- Carries a small computer, with a control board above it, in the front of a mobile robot.
- Datum: the tray's centre, on top of two steel ribs that run along x at y = ±125, each 20 mm wide.
- M6 threads in the ribs at (±45, ±125).
- Computer: 96 by 110 mm, 0.55 kg, M4 screws at (±30, ±62).
- Board: 116 by 156 mm, on six M3 spacers at x = ±53, y = 0 and ±73. Plugs are pushed onto it by hand.
- A bulkhead's foot begins at x = 66.
- The spacers and screws go in from above while the robot stands on its wheels, 25 mm off the ground, so nobody can hold nuts beneath.
- Indoor vibration from rolling.
- 1,000 a year.

With no access from below, the threads must be in the tray itself, and that sets its thickness. Four millimetres of S235 give eight turns of M3 and nearly six of M4. The same thickness spans the 230 mm between the ribs stiffly enough for plugs to be pushed on without a bend or a frame.

So the tray is a flat laser-cut plate, tapped and zinc plated. It is 124 mm long, 4 mm clear of the bulkhead's foot, and 274 mm wide, which covers both ribs. Four 6.6 mm holes pass the M6 screws.

Three windows take out what carries nothing: 76 by 96 mm under the computer and 90 by 30 mm on each side. They save 0.4 kg of 1.07 kg and leave solid strips under all ten threaded holes.

The model, in CadQuery:

```python
"""Electronics tray."""

import cadquery as cq

RIB_Y = 125
SHEET_T = 4
BULKHEAD_W = 274
CONTROL_BOARD, CONTROL_X = (116, 156), 302
COMPUTER = (96, 110, 44)


def corners(x, y):
    return [(x, y), (-x, y), (-x, -y), (x, -y)]


CLEAR = {3: 3.4, 4: 4.5, 5: 5.5, 6: 6.6, 8: 9, 10: 11}


def board_holes(size):
    """Six supports, so that a board bears the push of its plugs."""
    return [(s * (size[0] / 2 - 5), row * (size[1] / 2 - 5)) for s in (1, -1) for row in (1, 0, -1)]


TRAY_BOLTS_X = (CONTROL_X - 45, CONTROL_X + 45)
CONTROL_HOLES = board_holes(CONTROL_BOARD)
COMPUTER_SPOTS = corners(30, COMPUTER[1] / 2 + 7)
FRONT_TRAY_SPOTS = [(x - CONTROL_X, s * RIB_Y) for x in TRAY_BOLTS_X for s in (1, -1)]


def rounded_plate(length, width, spots=((0, 0),)):
    return (
        cq.Workplane("XY")
        .pushPoints(spots)
        .box(length, width, SHEET_T, centered=(True, True, False))
        .edges("|Z")
        .fillet(8)
    )


tray = (
    rounded_plate(CONTROL_BOARD[0] + 8, BULKHEAD_W)
    .cut(rounded_plate(76, 96))
    .cut(rounded_plate(90, 30, [(0, 98), (0, -98)]))
    .faces(">Z")
    .workplane(origin=(0, 0, 0))
    .pushPoints(FRONT_TRAY_SPOTS)
    .hole(CLEAR[6])
    .pushPoints(CONTROL_HOLES)
    .hole(3)
    .pushPoints(COMPUTER_SPOTS)
    .hole(4)
)

result = tray
```
